- Holds and covers one upright edge of a steel mesh on the inner face of a dog house door.
- Datum: the edge of the grille opening, which is 101 mm high.
- The mesh is 0.8 mm thick and laps 6.5 mm onto the wooden frame. Its cut edge is sharp, and the dog can reach it.
- Strips above and below the opening lie 101 mm apart, and this piece fits between them.
- When the door shuts, a fixed stop comes against the frame 12 mm out from the opening.
- Claws and noses push on the mesh; the wood gets damp.
- 6,000 a year.

A flat strip would rock on the mesh and leave a slit at its outer edge. So this bead has a rebate 0.8 deep and 7 wide: the mesh lies in it with 0.5 mm to spare at the cut edge, and the remaining 3 mm of width sits on the frame and can be glued. The sharp edge is shut in.

The full width is 10, which keeps 2 mm from the door stop. At 6 mm thick, the bead still has 5.2 over the mesh, enough for a thin brad.

It is cedar, moulded in one small section and sawn square to 101 mm, flush with the opening's height.

CAD program (OpenSCAD, mm):

```openscad
// Short door bead.

$fn = 96;

SILL_Z = 102;
DOOR_GAP = 3;
DOOR_H = 360;
STILE = 20;
DOOR_Z = SILL_Z + DOOR_GAP;
STILE_L = DOOR_H - STILE;
MID_RAIL_Z = 324;
BAR_L = DOOR_Z + STILE_L - MID_RAIL_Z - STILE;
STRAND = 0.8;
BEAD_W = 10;
BEAD_T = 6;
BEAD_REBATE = 7;

// An L, whose thickness changes at near.
function stepped(near, far, near_thick, far_thick) =
    [[0, 0], [0, -near_thick], [near, -near_thick], [near, -far_thick], [far, -far_thick], [far, 0]];

BEAD_SECTION = stepped(BEAD_REBATE, BEAD_W, BEAD_T - STRAND, BEAD_T);

// A length of planed or moulded stock along x, centred.
module strip(section, length) {
    rotate([90, 0, 90])
        linear_extrude(height = length, center = true)
            polygon(section);
}

strip(BEAD_SECTION, BAR_L);
```
